- Raised base for a solar panel and a front camera on a robot's flat roof. One per robot, 20 a year.
- Datum: roof centre, x forwards.
- Solar panel: 1,160 × 530 × 2.5 mm, semi-flexible; it needs a flat base. Six eyelets for 4 mm rivets lie at x = ±573, y = 0 and ±250. A junction box 24 mm across and 12 mm deep sits below it at x = -500.
- Camera: base 41 mm long and 40 mm wide, on the centre line at the front, looking 45° down. Two M4 screws stand 24 mm apart across it. Its cable enters through an M12 gland, 50 mm to one side.
- The roof is aluminium sheet, and the base is never taken off it. Free area there: 1,240 × 700 mm.
- Under the base the roof is open: 1,104 × 550 mm about its centre, and at the front, 150 mm wide, as far as x = 597. The cables pass through here, and the camera's screws and the gland's nut are reached from below.
- Stiffening ribs, 20 mm deep, go underneath.
- Rain must run off and stay out.

The camera sets the height. It needs a seat at 45° that is longer than its 41 mm. A bevel 35 mm high has a slope of about 48 mm, so the camera sits directly on it without a bracket. The same height leaves room for the junction box and the ribs.

All four sides get this bevel, which sheds rain. The shape is then a shallow tray turned over, folded from one 1.5 mm sheet of 5052. The flat top is about 1,161 × 567 mm, just larger than the panel, and the foot measures 1,232 × 638 mm.

The folds stop 2 mm short of each corner so that the sheet does not tear. The corners are then welded shut.

A 30 mm hole passes the junction box, and six 4.1 mm holes take the rivets. In the front bevel are two 4.5 mm holes for the camera and one of 12.2 mm for the gland.

CAD program (build123d, mm):

```python
"""Plinth. A shallow bevelled tray, upside down, that carries the solar panel. Its foot is welded to the roof all round, and its corners are welded shut with it, but drawn as folded.
The origin is above the roof's centre: z = 0 is the underside of the flat top, 33.5 mm above the roof."""

import math
from collections import namedtuple
from build123d import *

SKIN = 1.5  # covers; every sheet is bent at a radius of its thickness
RELIEF = 2  # bends stop this far short of a box corner
SLOPE = 45
PLINTH_X, PLINTH_Y, PLINTH_H = 582, 285, 35
SOLAR_RIVET_X, SOLAR_RIVET_Y, SOLAR_RIVET_D = 573, 250, 4
CAMERA_WAY_Y = 50
SENSOR_LEAD = 5
SENSOR_GLAND = (12, SENSOR_LEAD, 15)
PITCH = {3: 0.5, 4: 0.7, 5: 0.8, 6: 1, 8: 1.25, 10: 1.5, 12: 1.75, 16: 2}
TAP_DRILL = {3: 2.5, 4: 3.3, 5: 4.2, 6: 5, 8: 6.8, 10: 8.5, 12: 10.2}
CLEAR = {3: 3.4, 4: 4.5, 5: 5.5, 6: 6.6, 8: 9, 10: 11, 12: 13.5, 16: 16.5}
RUN_OUT = 3  # pitches drilled beyond a blind thread
Holes = namedtuple("Holes", "places d depth kind", defaults=("through",))  # kind: through, flat, tapped or blind; a place's z points out of the face
DOWN = (Align.CENTER, Align.CENTER, Align.MAX)
BOTH = (-1, 1)


def grid(dx, dy, z=0, face=Location()):
    return [Pos(x, y, z) * face for x in sorted({-dx / 2, dx / 2}) for y in sorted({-dy / 2, dy / 2})]


def within(frames, places):
    return [frame * place for frame in frames for place in places]


def raised(places, by):
    return [place * Pos(0, 0, by) for place in places]


def shape(*points, plane=Plane.XY, radius=0):
    """A sketch with these corners."""
    with BuildSketch(plane) as sketch:
        with BuildLine():
            Polyline(*points, close=True)
        make_face()
        if radius:
            fillet(sketch.vertices(), radius)
    return sketch.sketch


def mirrored(*points):
    """Corners of an outline that is symmetric about y, from its right half."""
    return [*points, *[(-x, y) for x, y in reversed(points)]]


def drill(*sets):
    for holes in sets:
        with Locations(*holes.places):
            Cylinder(holes.d / 2, holes.depth, align=DOWN, mode=Mode.SUBTRACT)
            if holes.kind == "blind":
                Cylinder(TAP_DRILL[holes.d] / 2, holes.depth + RUN_OUT * PITCH[holes.d], align=DOWN, mode=Mode.SUBTRACT)


def fold(a, b, angle, leaf, t=SKIN):
    """Bends a leaf up (or down, if negative) from the edge a to b of a sheet that lies on z = 0, left of that edge. The leaf's origin is the middle of its root."""
    a, b = Vector(*a), Vector(*b)
    root = Plane((a + b) / 2, x_dir=a - b, z_dir=(0, 0, 1))
    axis = Axis(root.origin + Vector(0, 0, 2 * t if angle > 0 else -t), (a - b) if angle > 0 else (b - a))
    edge = Face(Wire.make_polygon([a, b, b + Vector(0, 0, t), a + Vector(0, 0, t)]))
    revolve(edge, axis, abs(angle))
    normal = Vector(0, 0, 1).rotate(axis, abs(angle))
    extrude(leaf.moved(root.location).rotate(axis, abs(angle)), amount=t, dir=normal)


def setback(angle, t=SKIN):
    """From a bend's sharp outer corner to where the flat ends."""
    return 2 * t * math.tan(math.radians(angle / 2))


PLINTH_SLOPE_L = PLINTH_H * math.sqrt(2) - SKIN
ON_PLINTH_FRONT = Pos(PLINTH_X, 0, SKIN) * Rot(0, SLOPE, 0) * Pos(PLINTH_SLOPE_L / 2, 0)  # middle of the front bevel: x runs down it
CAMERA_SCREWS = grid(0, 24)
SOLAR_WAY = (-500, 0)
SOLAR_RIVETS = [Pos(way * SOLAR_RIVET_X, k * SOLAR_RIVET_Y) for way in BOTH for k in (-1, 0, 1)]

x, y, down = PLINTH_X - setback(SLOPE), PLINTH_Y - setback(SLOPE), PLINTH_SLOPE_L - setback(SLOPE)
corners = mirrored((x - RELIEF, -y), (x, RELIEF - y), (x, y - RELIEF), (x - RELIEF, y))
with BuildPart() as plinth:
    with BuildSketch():
        add(shape(*corners))
        with Locations(SOLAR_WAY):
            Circle(15, mode=Mode.SUBTRACT)
    extrude(amount=SKIN)
    for k in (1, 3, 5, 7):
        a, b = corners[k], corners[(k + 1) % 8]
        half = math.dist(a, b) / 2
        flare = [(half + RELIEF + 0.8 + v / math.sqrt(2), v) for v in (3 * RELIEF, down)]
        fold(a, b, -SLOPE, shape(*mirrored((half, 0), *flare)))
    drill(Holes(within([ON_PLINTH_FRONT], CAMERA_SCREWS), CLEAR[4], SKIN), Holes([ON_PLINTH_FRONT * Pos(0, CAMERA_WAY_Y)], SENSOR_GLAND[0] + 0.2, SKIN),
          Holes(raised(SOLAR_RIVETS, SKIN), SOLAR_RIVET_D + 0.1, SKIN))

result = plinth.part
```
